A laboratory robot needs a panel at the back of its base to hold the mains inlet and frame the board's sockets. Take the base floor as height 0 and the panel's middle as y = 0. The floor has M4 threads 18 mm inside the panel's foot line, at y = -48, 0 and 48. Two of the board's hexagon standoffs, 5.5 mm across flats, stand on it 11.5 mm inside that line, at y = ±69. A plastic cover leans 3° inward against the panel; its M3 screws arrive at y = ±65.5, heights 30 and 86, and its window is 118 mm wide and 96 high. The inlet body, 47 x 27 mm, centres on y 27, height 66, with screws 20 mm above and below. Openings are needed for a serial socket (33 x 16 at y 34, height 28), a stop plug (12 x 14 at -48, 27) and a button (10.5 x 9 at -30, 25.5), besides an earth stud and an air outlet. Plugging in pushes with 60 N. We build 150 a year.

One bent sheet does this: a foot on the floor and a wall that leans 3° with the cover. I laser-cut 5052-H32, which bends well, and fold it once at an inner radius of about one thickness.

The sheet is 3.04 mm thick because the cover's M3 screws thread straight into it, and that gives them six pitches. Half the thickness would give three. A 60 N push on the inlet, 66 mm up, bends the 124 mm wide foot of the wall to about 21 MPa.

The wall is 142 mm wide, so the cover screws land beside the window. Notches at its lower corners narrow the foot to 124 mm, which keeps it clear of the board's standoffs. It is 104 mm high, and closes the window's full height. The lowest openings start 20 mm up, clear of the bend. Four slots of 30 x 4 mm let air out. The earth stud's hole lies beside the inlet, which keeps that wire short, and the metal stays bare so that the stud makes contact.

CAD program (CadQuery, mm):

```python
"""Rear panel. It leans against the inside of the service cover."""

from math import cos, radians, sin, tan
import cadquery as cq

SIDES = (-1, 1)


def grid(w, h, x=0, y=0):
    return [(x + i * w / 2, y + j * h / 2) for i in SIDES for j in SIDES]


THICK = 3.04
THICK_BEND_R = 3.1
CLEAR = {2: 2.4, 2.5: 2.9, 3: 3.4, 4: 4.5, 5: 5.5, 6: 6.6, 8: 9}
COVER_DRAFT = 3
BOARD_Z = 20
LEAN = radians(COVER_DRAFT)
PANEL_W, PANEL_H, SERIAL_Y, STOP_LOOP_Y, RELEASE_Y = 142, 104, 34, -48, -30
PANEL_LEAN = cq.Plane(origin=(0, 0, 0), xDir=(0, 1, 0), normal=(cos(LEAN), 0, sin(LEAN)))
PANEL_SCREWS = [(-18, y) for y in (-48, 0, 48)]
INLET, EARTH = (27, 66), (-13, 66)
INLET_SCREWS = [(INLET[0], INLET[1] + s * 20) for s in SIDES]
INLET_BODY = (47, 27)
REAR_COVER_SCREWS = grid(131, 56, 0, 58)

# The section of the bent sheet, with sharp corners at the bend
half = THICK / 2
outer_x = -half + half / cos(LEAN)
inner_x = -half - THICK * tan(LEAN) - half / cos(LEAN)
top_x = -half - PANEL_H * tan(LEAN)

panel = (
    cq.Workplane("XZ")
    .polyline([
        (-26, 0),
        (outer_x, 0),
        (top_x + half * cos(LEAN), PANEL_H + half * sin(LEAN)),
        (top_x - half * cos(LEAN), PANEL_H - half * sin(LEAN)),
        (inner_x, THICK),
        (-26, THICK),
    ])
    .close()
    .extrude(PANEL_W / 2, both=True)
)
panel = panel.edges(cq.selectors.NearestToPointSelector((outer_x, 0, 0))).fillet(THICK_BEND_R + THICK)
panel = panel.edges(cq.selectors.NearestToPointSelector((inner_x, 0, THICK))).fillet(THICK_BEND_R)

panel = panel.cut(
    cq.Workplane("XY").pushPoints([(0, s * PANEL_W / 2) for s in SIDES]).box(60, 18, 24)
)

openings = (
    cq.Workplane(PANEL_LEAN)
    # IEC 60320 C14 inlet with switch and fuse drawer
    .pushPoints([INLET]).rect(*[size + 0.5 for size in INLET_BODY])
    # DE-9 serial socket
    .pushPoints([(SERIAL_Y, BOARD_Z + 8)]).rect(33, 16)
    # plug of the stop loop
    .pushPoints([(STOP_LOOP_Y, BOARD_Z + 7)]).rect(12, 14)
    .pushPoints([(-38, 72 + i * 9) for i in (-1.5, -0.5, 0.5, 1.5)]).slot2D(30, 4)
    .extrude(2 * THICK, both=True)
)
# brake release button
release = (
    cq.Workplane(PANEL_LEAN)
    .center(RELEASE_Y, BOARD_Z + 5.5)
    .placeSketch(cq.Sketch().rect(10.5, 9).vertices().fillet(1))
    .extrude(2 * THICK, both=True)
)
wall_holes = (
    cq.Workplane(PANEL_LEAN)
    .pushPoints(INLET_SCREWS).circle(CLEAR[3] / 2)
    .pushPoints(REAR_COVER_SCREWS).circle(3 / 2)
    .pushPoints([EARTH]).circle(CLEAR[4] / 2)
    .extrude(2 * THICK, both=True)
)
foot_holes = (
    cq.Workplane("XY")
    .pushPoints(PANEL_SCREWS)
    .circle(CLEAR[4] / 2)
    .extrude(THICK, both=True)
)
panel = panel.cut(openings).cut(release).cut(wall_holes).cut(foot_holes)

result = panel
```
